A permanent-magnet rotor has one of these at each end of its core, to close off the magnets and to give metal that can be drilled away in balancing. Both sit on a shaft seat of 48.05 mm. The front one fills the 5 mm between a 55 mm shaft collar and the core; behind the rear one, a fixed bearing hub begins 8 mm from the core. Magnets lie between radii of 40 and 47 mm and end 0.25 mm inside the core's faces. The stator's bore round them is 97 mm. The rotor turns at up to 4,340 rpm and 120 C. That makes 6,000 a year, two to a motor.

The magnets' ends are a quarter of a millimetre away, so a magnetic steel ring would short their flux. Stainless 303 does not, and it turns and drills easily. The ring is turned from hollow bar and its bore ground.

The front gap fixes the thickness at 5 mm, and the same ring leaves 3 mm free at the rear. At 93 mm outside it covers almost the full depth of the magnets and stays 2 mm clear of the stator. Metal near the rim corrects the most: a 6 mm hole, 3 mm deep, at a radius of 42 mm takes out 0.67 g, or 28 g mm.

The bore is 47.99 mm, 0.06 mm tight on the seat. Stainless outgrows the shaft by about 0.024 mm at 120 C, so the ring still grips without a key. Edges are broken by 0.5 mm, which also leads it onto the shaft.

CAD program (CadQuery, mm):

```python
"""Balance ring."""

import cadquery as cq

CORE_BORE = 48
CORE_FIT = 0.05
RING_D, RING_T, RING_FIT = 93, 5, 0.06

RING_BORE = CORE_BORE + CORE_FIT - RING_FIT

# A plain ring with its four edges broken.
result = (
    cq.Workplane("XY")
    .circle(RING_D / 2)
    .circle(RING_BORE / 2)
    .extrude(RING_T)
    .faces("<Z or >Z")
    .edges()
    .chamfer(0.5)
)
```
